The moving tool plate of a guided air cylinder; 1,200 are made a year. Datum: the centre of its back face, y sideways, z up.

- Two guide rods, 12 mm, at y ±38, square to the plate; their ends are tapped M6.
- Piston rod on the centre: M8, its tip 12 mm in front of the datum. A 14 mm collar bears on the back face, and a nut 12 mm across flats and 5 mm high holds from the front. The rod may be 0.25 mm off centre.
- Tool side: eight M6 threads in rows 23 mm apart, at spacings of 38 and 88 mm. Nothing may stand proud of the face.
- Top edge: two M6 threads, 58 mm apart.
- Loads: 4 kg across the face, 343 N thrust, 2.8 kN end knock at the centre.
- Room: 102 x 38 mm, 16 mm thick.

The rod's tip sets the thickness: 14 mm keeps it 2 mm below the tool face. The plate is milled from 6061 flat bar, 100 x 36 mm, and black anodised.

The nut sits in a slot 8 deep and 16.5 mm wide, so that a thin-wall socket fits round it. The remaining 6 mm web carries the knock in shear round the nut: 2,800 / (π x 12 x 6) = 12 MPa. Bending across the slot is much harder on the plate. There, 19.5 x 6 mm of web beside the rod's hole and 8 x 14 mm below the slot give a section modulus of about 340 mm³. A tool held only by the outer threads pulls 44 mm out on each side: 1,400 x 44 / 340 = 181 MPa. 6061-T6 yields at 240 MPa, but endless knocks tire it at about 100 MPa. A 4 kg tool must therefore be screwed to the four inner threads too, 19 mm out: 1,400 x 19 / 340 = 78 MPa. A plain 8.5 mm hole lets the M8 rod settle 0.25 mm off centre.

Each guide rod stands in a seat 2 mm deep and 12.1 mm wide. The floor squares the rod, and the 0.1 mm of play lets it line up before its M6 screw is tightened. The screw heads lie in counterbores 6.5 mm deep, below the tool face. Both seats are cut in one set-up, which keeps their floors level with each other.

The tool threads go right through, so they use the full 14 mm.

The model, in build123d:

```python
"""Front plate. The origin is the centre of the tool face, 14 mm in front of the brief's datum; x points to the back, y sideways, z up."""

import math
from build123d import *

EDGE = 0.3  # broken edges and the mouths of holes
CORNER_R = 0.5
DRILL_POINT = 140
PITCH = {5: 0.8, 6: 1, 8: 1.25}  # ISO metric coarse
TAP_DRILL = {5: 4.2, 6: 5, 8: 6.8}
CLEARANCE = {5: 5.5, 6: 6.6, 8: 8.5}
CHIP_ROOM = 1.75  # pitches of drilled hole under a blind thread
GUIDE_SPACING = 76
GUIDE_D = 12
FRONT_T, FRONT_W, FRONT_H = 14, 100, 36
TOOL_THREAD, TOOL_ROWS, TOOL_SPACINGS = 6, 23, (38, 88)
EDGE_HOLE_SPACING, EDGE_HOLE_DEPTH = 58, 10
NUT_SLOT_DEPTH, NUT_SLOT_BELOW = 8, 10
NUT_SLOT_W = 16.5
GUIDE_SCREW = 6
GUIDE_CBORE_D = 11
GUIDE_CBORE_DEPTH = 6.5
GUIDE_SEAT_D, GUIDE_SEAT_DEPTH = GUIDE_D + 0.1, 2  # the play lets the rods find their bushes before the screws are tightened
ROD_THREAD = 8


def point_length(d):
    return d / 2 / math.tan(math.radians(DRILL_POINT / 2))


def drilled_depth(thread, depth):
    return depth + CHIP_ROOM * PITCH[thread]


def outline(points, plane=Plane.XY):
    """A closed half section through points (along the axis, radius), or (radius, along the axis) on Plane.XZ."""
    with BuildSketch(plane) as section:
        with BuildLine():
            Polyline(*points, close=True)
        make_face()
    return section.sketch


def hole_form(*steps):
    """A hole that goes down from the origin, through steps (diameter, depth)."""
    points = [(0, 0), *[(d / 2, -depth) for d, depth in steps]]
    with BuildPart() as form:
        revolve(outline(points + [(0, points[-1][1])] * (points[-1][0] > 0), Plane.XZ), Axis.Z)
    return form.part


def chamfered(d, depth, chamfer_size=EDGE):
    """The steps of a plain hole with a chamfered mouth."""
    return (d + 2 * chamfer_size, 0), (d, chamfer_size), (d, depth)


def tapped_hole(thread, depth):
    core, drilled = TAP_DRILL[thread], drilled_depth(thread, depth)
    return hole_form(*chamfered(thread, depth), (core, depth), (core, drilled), (0, drilled + point_length(core)))


def facing_front(x):
    return Plane((x, 0, 0), x_dir=(0, -1, 0), z_dir=(-1, 0, 0))


def facing_up(x, z):
    return Plane((x, 0, z), x_dir=(1, 0, 0), z_dir=(0, 0, math.copysign(1, z)))


def end_edges(part):
    """The outlines of a piece's front and rear faces."""
    faces = part.faces().filter_by(Axis.X).sort_by(Axis.X)
    return faces[0].outer_wire().edges() + faces[-1].outer_wire().edges()


def through_hole(d, length):
    return hole_form(*chamfered(d, length - EDGE), (d + 2 * EDGE, length))


seat_floor = FRONT_T - GUIDE_SEAT_DEPTH
guide_hole = hole_form(*chamfered(GUIDE_CBORE_D, GUIDE_CBORE_DEPTH), (CLEARANCE[GUIDE_SCREW], GUIDE_CBORE_DEPTH), (CLEARANCE[GUIDE_SCREW], seat_floor),
                       (GUIDE_SEAT_D, seat_floor), (GUIDE_SEAT_D, FRONT_T - EDGE), (GUIDE_SEAT_D + 2 * EDGE, FRONT_T))
tool_hole, rod_hole = through_hole(TOOL_THREAD, FRONT_T), through_hole(CLEARANCE[ROD_THREAD], FRONT_T - NUT_SLOT_DEPTH)
edge_hole = tapped_hole(TOOL_THREAD, EDGE_HOLE_DEPTH)
with BuildPart() as plate:
    with BuildSketch(Plane.YZ):
        RectangleRounded(FRONT_W, FRONT_H, CORNER_R)
    extrude(amount=FRONT_T)
    chamfer(end_edges(plate), EDGE)
    with BuildSketch(Plane.YZ):  # the lock nut's slot, open at the top
        with Locations((0, FRONT_H - NUT_SLOT_BELOW)):
            SlotOverall(2 * FRONT_H, NUT_SLOT_W, rotation=90)
    extrude(amount=NUT_SLOT_DEPTH, mode=Mode.SUBTRACT)
    with Locations(facing_front(NUT_SLOT_DEPTH)):
        add(rod_hole, mode=Mode.SUBTRACT)
    with Locations(facing_front(0)):
        with GridLocations(GUIDE_SPACING, 0, 2, 1):
            add(guide_hole, mode=Mode.SUBTRACT)
        for spacing in TOOL_SPACINGS:
            with GridLocations(spacing, TOOL_ROWS, 2, 2):
                add(tool_hole, mode=Mode.SUBTRACT)
    with Locations(facing_up(FRONT_T / 2, FRONT_H / 2)), GridLocations(0, EDGE_HOLE_SPACING, 1, 2):
        add(edge_hole, mode=Mode.SUBTRACT)

result = plate.part
```
